Motor drives and a brake unit in a mobile robot sit above its moving wheel beams. Design the support for one such unit, in the corner of two upright steel walls.

Take the corner as datum, x away from the long wall and y away from the cross wall.

- The unit weighs up to 0.7 kg, is 130 mm long in y and 54 wide, and is centred at x = 29.2, y = 82.1. It sheds heat through its flat base.
- Its feet are 3.5 mm thick, with holes for M4 x 8 screws at x = 29.2, y = 7.1 and 157.1. Nothing can be held from below.
- An outer wall leans in: 71.5 mm from the long wall at y = 0, 55.6 mm at y = 165. The support must not touch it.
- Vibration from warehouse floors; some spray from below.
- 900 a year.

Heat and access decide this part more than the 0.7 kg. A flat plate touches nearly the whole base of the unit, and welding it along both walls gives the heat a steel path into them. It also holds the plate on two edges, so no bracket is needed beneath. Both fillets run along the underside, and are laid before the wheel beams go in: the unit's side is only 29.2 - 54 / 2 = 2.2 mm from the long wall, and a 3 mm bead on top would lift its base off the plate. The floor strip outside the beams, now welded in before the shelf, must follow these fillets: it leaves little more than a slot 24 mm wide, 72 mm below the plate, and a torch can't be aimed into the corner through that.

The plate is 54.7 x 163.6 mm. At its far end the leaning wall is 55.8 mm away, which leaves 1 mm; that corner is rounded to 8 mm.

Since no nut can be held from below, the two M4 holes are tapped. In 3.42 mm sheet they have 3.42 / 0.7 = 4.9 turns of thread, and the screws pass right through it.

The outline is laser cut from S355, which welds to the walls without trouble, and there is nothing to fold. The threads are masked when the welded frame is powder coated.

CAD program (build123d, mm):

```python
"""Drive shelf. Carries a traction drive or the brake release unit over a bogie (the wheel beams), and leads its heat into the walls.

x and y are measured from the robot's centre: the corner of the two walls is at x = 272.35, y = 87.42. The plate's underside is at z = 0.
"""

import math
from build123d import *

G10 = 3.42
PLATE = 4.76
LUG = 6.35
GROUND = 35
BASE_TOP = GROUND + PLATE
BAY_Y = 84
CROSS_Y = BAY_Y + G10
PIVOT_LUG_X = 266
DRIVE_AT, DRIVE_SHELF, TRAY_UNITS_Y = (301.5, 169.5), (327, 251, 112), 139  # the shelf: to x, to y, underside
ON_SHELF = DRIVE_SHELF[2] + G10
UNITS = {  # length, width, height, the floor that it stands on (base plate, power tray or shelf), places (x, y, turn)
    "Computer": (110, 64, 42, BASE_TOP, [(172, -583, 180)]),
    "Router": (80, 64, 42, BASE_TOP, [(-162, -583, 0)]),
    "Converter": (110, 64, 36, BASE_TOP, [(-172, 583, 0)]),
    "Safety controller": (80, 64, 42, BASE_TOP, [(162, 583, 180)]),
    "Charge diode": (44, 26, 46, BASE_TOP, [(-312, 552, 90)]),
    "Fuse box": (112, 40, 50, BASE_TOP, [(0, 0, 90)]),
    "Traction drive": (130, 54, 42, ON_SHELF, [(s * DRIVE_AT[0], -DRIVE_AT[1], -90 * s) for s in (-1, 1)]),
    "Brake release": (130, 30, 36, ON_SHELF, [(*DRIVE_AT, -90)]),
    "Battery manager": (50, 30, 60, GROUND, [(55, -TRAY_UNITS_Y, 90)]),
    "Contactor": (46, 40, 46, GROUND, [(46, TRAY_UNITS_Y, -90), (0, TRAY_UNITS_Y, -90)]),
    "Main fuse": (50, 26, 30, GROUND, [(-48, TRAY_UNITS_Y, 90)]),
}
FOOT_REACH = 10
SIDES = (-1, 1)
CUT = Mode.SUBTRACT


def sin(degrees):
    return math.sin(math.radians(degrees))


def cos(degrees):
    return math.cos(math.radians(degrees))


def tan(degrees):
    return math.tan(math.radians(degrees))


def upward(face):
    return face if face.normal_at().Z > 0 else -face


def outline(*points):
    """A flat face through (x, y) corners; a third number rounds that corner."""
    spots, corners = [Vector(p[0], p[1]) for p in points], []
    for k, (point, here) in enumerate(zip(points, spots)):
        if len(point) < 3 or not point[2]:
            corners.append((here, None, here))
            continue
        back, on = (spots[k - 1] - here).normalized(), (spots[(k + 1) % len(spots)] - here).normalized()
        half = back.get_angle(on) / 2
        reach = point[2] / tan(half)
        corners.append((here + back * reach, here + (back + on).normalized() * (point[2] / sin(half) - point[2]), here + on * reach))
    edges = []
    for (start, middle, end), (after, _, _) in zip(corners, corners[1:] + corners[:1]):
        if middle is not None:
            edges.append(Edge.make_three_point_arc(start, middle, end))
        if (after - end).length > 1e-6:
            edges.append(Edge.make_line(end, after))
    return upward(Face(Wire(edges)))


def holes(d, points):
    """Round holes in the open sketch."""
    with Locations(*points):
        Circle(d / 2, mode=CUT)


def pair(centre, pitch, angle=0):
    return [(centre[0] + s * pitch / 2 * cos(angle), centre[1] + s * pitch / 2 * sin(angle)) for s in SIDES]


def unit_screws(name):
    return [p for x, y, turn in UNITS[name][4] for p in pair((x, y), UNITS[name][0] + 2 * FOOT_REACH, turn)]


with BuildPart() as piece:
    with BuildSketch():
        add(outline((PIVOT_LUG_X + LUG, CROSS_Y), (DRIVE_SHELF[0], CROSS_Y), (*DRIVE_SHELF[:2], 8), (PIVOT_LUG_X + LUG, DRIVE_SHELF[1])))
        holes(4, unit_screws("Brake release"))
    extrude(amount=G10)

result = piece.part
```
